A small electrical box on a router's head stands open side down on a flat painted steel shelf, in fine wood dust. Design the seal between them.

Datum: the box's centre.

- Box: 1.5 sheet steel, 130 (x) by 125 (y) outside. The two walls at x = ±65 end in bare sheet edges. The other two turn out into lips 20 wide.
- Four M5 screws through the lips, at x = ±40, y = ±73.5, pull it down until 2 is left between box and shelf.
- Inside, a circuit board and cable glands take up x = ±55, y = -51 to 53. Keep clear of them.
- A tapped M6 hole goes right through the shelf at x = -65.5, y = 63, under the box's corner. On half of the shelves a screw fills it from below; on the others it is empty.
- The box comes off for service and goes back on the same seal.
- 60 a year.

Two of the walls touch only with a 1.5 edge, so the seal has to be soft enough for that edge to sink in, and wide enough that the box needn't be placed exactly. I use closed-cell foam sheet, 3 thick. Pulled down to 2, it is squeezed by a third.

It is one closed frame, so there are no joints to leak, cut on the laser without a die. Outside it measures 140 x 165, which runs 5 past the bare edges and level with the lips. The opening is 116 x 115, so the foam reaches 7 inside the bare walls' outer faces and still clears board and glands by 3 or more.

The shelf's M6 hole lies wholly under the foam, but the end of a bare wall comes down over it, where the foam has nothing behind it. Where the hole is empty, dust could creep in from below, so it must be closed with an M6 x 6 set screw, no higher than the shelf's face, before the frame is laid on.

Four 5.5 holes let the screws through, which keep the frame in place while they are in. With the screws out and the box lifted off, nothing holds it: it lies loose on the shelf, and its holes must be lined up with the shelf's threads before the box goes back.

The part in CadQuery (millimetres):

```python
"""Head gasket."""

import cadquery as cq

CLEAR = {3: 3.4, 4: 4.5, 5: 5.5, 6: 6.6, 8: 9, 10: 11, 12: 13.5, 16: 17.5}
HEAD_BOX = (130, 125, 50)
LIP = 20
FOAM = 3


def rounded(wide, high, radius):
    return (
        cq.Workplane("XY")
        .rect(wide, high)
        .extrude(FOAM)
        .edges("|Z")
        .fillet(radius)
    )


size = HEAD_BOX
screws = 2

piece = (
    rounded(size[0] + 10, size[1] + 2 * LIP, 5)
    .cut(rounded(size[0] - 14, size[1] - 10, 3))
)

lip_holes = (
    cq.Workplane("XY")
    .rarray((size[0] - 50) / (screws - 1), size[1] + 2 * (LIP - 9), screws, 2)
    .circle(CLEAR[5] / 2)
    .extrude(FOAM)
)

result = piece.cut(lip_holes)
```
